Rear wall of a wooden drawer. It also backs up a turning button that stops the drawer when it is fully open.

Datum: lower edge and middle of the wall.

- Fits between drawer sides 487.5 mm apart and 90 mm high.
- The sides have holes for 6 x 25 dowels at heights 24 and 72, taking 7 mm of each.
- A 4 mm bottom panel lies with its underside at height 8 and reaches 4.5 mm into the wall.
- The button, 60 x 20 x 8 mm, sits on the inner face and turns on an M4 screw at height 74, in the middle.
- A fixed stop passes overhead at height 94. It pushes the upright button's tip rearward with 200 N.
- Room behind the wall is 14 mm, of which the screw's end takes 9.5 mm.

1,200 a year.

When the drawer hits its stop, the button leans on this wall's top edge, so the wall goes up to the full 90 mm of the sides. It still passes 4 mm under the fixed stop.

The 200 N then bends the wall between the sides: 200 x 487.5 / 4 = 24,400 Nmm. At 12 mm thick, leaving out the groove and screw hole, that gives about 12.5 MPa, which is low for beech plywood. Plywood also suits the dowelled ends and the groove, as it doesn't split along one grain.

The groove for the bottom is 4.2 mm high and 5 mm deep, cut straight through on the router because the sides cover its ends. The button's hole is 4.5 mm, an easy fit for M4.

Each end takes two dowels at mid-thickness, in holes 19 mm deep: 18 for the dowel and 1 for glue. A jig bores them. The wall is waxed, with the glue faces left bare.

The model, in FreeCAD:

```python
"""Drawer back, lying flat with its inner face up on z = 0.

x runs along the wall from its middle, y is the height from its lower edge.
"""

import FreeCAD as App
import Part
from FreeCAD import Vector

LEFT, RIGHT = -1, 1
HANDS = (LEFT, RIGHT)
WIDTH = 1100  # of the cabinet that holds the drawer
BOARD = 19  # thickness of the cabinet's sides and divider
PLY = 4  # thickness of the drawer's bottom panel
INSIDE = WIDTH - 2 * BOARD
PEG_D = 6
PEG_L = 25
PEG_SIDE = 7
GLUE_ROOM = 1
BAY = (INSIDE - BOARD) / 2
BOX_H = 90
BOX_T = 12
BOX_PEG_Y = (24, 72)
FLOOR_UP, FLOOR_IN, FLOOR_GROOVE = 8, 5, PLY + 0.2
RUNNER_T = 10
RUNNER_IN = 5
BOX_INSIDE = BAY - 2 * (RUNNER_T - RUNNER_IN + BOX_T)
BUTTON_UP = 74
BUTTON_HOLE = 4.5


def end_holes(length, thickness, places, end):
    return [
        Part.makeCylinder(
            PEG_D / 2,
            PEG_L - PEG_SIDE + GLUE_ROOM,
            Vector(end * length / 2, y, -thickness / 2),
            Vector(-end, 0, 0),
        )
        for y in places
    ]


def make_drawer_wall(length):
    wall = Part.makeBox(length, BOX_H, BOX_T, Vector(-length / 2, 0, -BOX_T))
    groove = Part.makeBox(
        length, FLOOR_GROOVE, FLOOR_IN, Vector(-length / 2, FLOOR_UP, -FLOOR_IN)
    )
    return wall.cut(groove)


back = make_drawer_wall(BOX_INSIDE)
for end in HANDS:
    back = back.cut(end_holes(BOX_INSIDE, BOX_T, BOX_PEG_Y, end))
back = back.cut(
    Part.makeCylinder(BUTTON_HOLE / 2, BOX_T, Vector(0, BUTTON_UP, -BOX_T))
)

result = back
Part.show(result)
```
